Design the rear half of a robot's square pedestal column. It is welded to a front half along two upright seams, and to a flat plate at each end.

Datum: the column's axis at the lower plate, with x toward the rear.

- The seams lie in the plane x = 0, where the outer faces are 500 mm apart. The rear face stands at x = 250.
- Distance between the end plates: 1,032 mm.
- Cables cross the column through two 90 mm round holes, centred on the seams 90 mm up. This piece supplies half of each.
- A hand must reach those cables from behind, through an opening at least 230 × 140 mm.
- The whole column carries a 15 kNm overturning moment in any direction.
- Painted; cable jackets may rub on the openings.
- Quantity: 400 a year.

One laser-cut blank of S235 with two bends makes the rear wall and both legs, so the column needs only two long seams. The sheet is 8 mm thick, bent to a 16 mm inside radius.

The access window is 260 × 160 mm with 20 mm corners, centred 110 mm up, so it spans the height of the cable holes. That makes this the column's weakest section. With window and holes taken out, its section modulus is about 1.3 million mm³ across a diagonal, so 15 kNm gives roughly 12 MPa. Strength leaves ample room for the openings.

Each leg ends in half a cable hole, cut in the flat blank. The edges of window and holes are broken by 0.4 mm, by grinding, so that they neither cut a jacket nor shed their paint.

The model, in CadQuery:

```python
"""Column rear."""

import cadquery as cq

MOUNT_Z = 1130
EDGE_BREAK = 0.4
SOLE, FOOT, TOP = (720, 760, 25), (590, 560, 25), (630, 530, 28)
PAD_T = 20
COLUMN_W, COLUMN_T, COLUMN_R = 500, 8, 16
COLUMN_Z = SOLE[2] + PAD_T + FOOT[2]
COLUMN_H = MOUNT_Z - TOP[2] - COLUMN_Z
SIDE_HOLE = (90, 90)
REAR_WINDOW = (260, 160, 110)


def half_post(width, r):
    """The +X half of a square post with rounded corners."""
    return (
        cq.Workplane("XY")
        .box(width / 2, width, COLUMN_H, centered=(False, True, False))
        .edges("|Z and >X")
        .fillet(r)
    )


def column_half(*openings):
    """A channel, open toward -X, with half a cable hole in each leg."""
    d, z = SIDE_HOLE
    cable_hole = (
        cq.Workplane("XZ")
        .moveTo(0, z - d / 2)
        .threePointArc((d / 2, z), (0, z + d / 2))
        .close()
        .extrude(COLUMN_W, both=True)
    )
    channel = (
        half_post(COLUMN_W, COLUMN_R + COLUMN_T)
        .cut(half_post(COLUMN_W - 2 * COLUMN_T, COLUMN_R))
        .cut(cable_hole)
    )
    for opening in openings:
        channel = channel.cut(opening)
    return (
        channel.edges()
        .filter(
            lambda e: 1 < e.Center().z < COLUMN_H - 1
            and round(e.Length()) not in (COLUMN_T, COLUMN_H)
        )
        .chamfer(EDGE_BREAK)
    )


window = (
    cq.Workplane("YZ", origin=(COLUMN_W / 2, 0, REAR_WINDOW[2]))
    .rect(*REAR_WINDOW[:2])
    .extrude(COLUMN_T, both=True)
    .edges("|X")
    .fillet(20)
)

result = column_half(window)
```
